The piston of a stepper's damper has four 2.5 mm ports on a radius of 7.6 mm, joined on its lower face by a ring channel 2 mm wide. We need the one-way valve that floats under that face, on a hub 11 mm across and 1.2 mm high, with a 13 mm nut below it. When the rod is pressed in at 60 mm/s, the damper should resist with about 700 N. When it is drawn out, oil should pass freely. The piston works in a 25 mm bore. The valve may turn on its hub, and that mustn't change the force. 120,000 a year.

A flat ring does both jobs: pressure from below shuts it against the ports, and on the way out it drops clear. I stamp it from 0.5 mm spring steel, which stays flat. That leaves 0.7 mm of lift on the 1.2 mm hub.

The resistance comes from one 1 mm hole. At 60 mm/s the 491 mm² bore sends 29 cm³/s through it, at about 58 m/s with a flow factor of 0.65. That takes 1.45 MPa, or roughly 700 N on the piston. The hole lies on the 7.6 mm radius, over the ring channel, so it feeds all four ports however the disc has turned.

The outside is 21 mm, which covers the ports by 1.6 mm and leaves 2 mm to the bore's wall for returning oil. The 11.3 mm hole slides freely on the hub, and the nut still holds the disc. Tumbling removes burrs that would keep it from sealing.

The part in CadQuery (millimetres):

```python
"""Valve disc."""

import cadquery as cq

PISTON_PORT_R = 7.6
DISC_D, DISC_HOLE, DISC_T, BLEED = 21, 11.3, 0.5, 1

result = (
    cq.Workplane("XY")
    .circle(DISC_D / 2)
    .circle(DISC_HOLE / 2)
    .extrude(DISC_T)
    .cut(
        cq.Workplane("XY")
        .center(PISTON_PORT_R, 0)
        .circle(BLEED / 2)
        .extrude(DISC_T)
    )
)
```
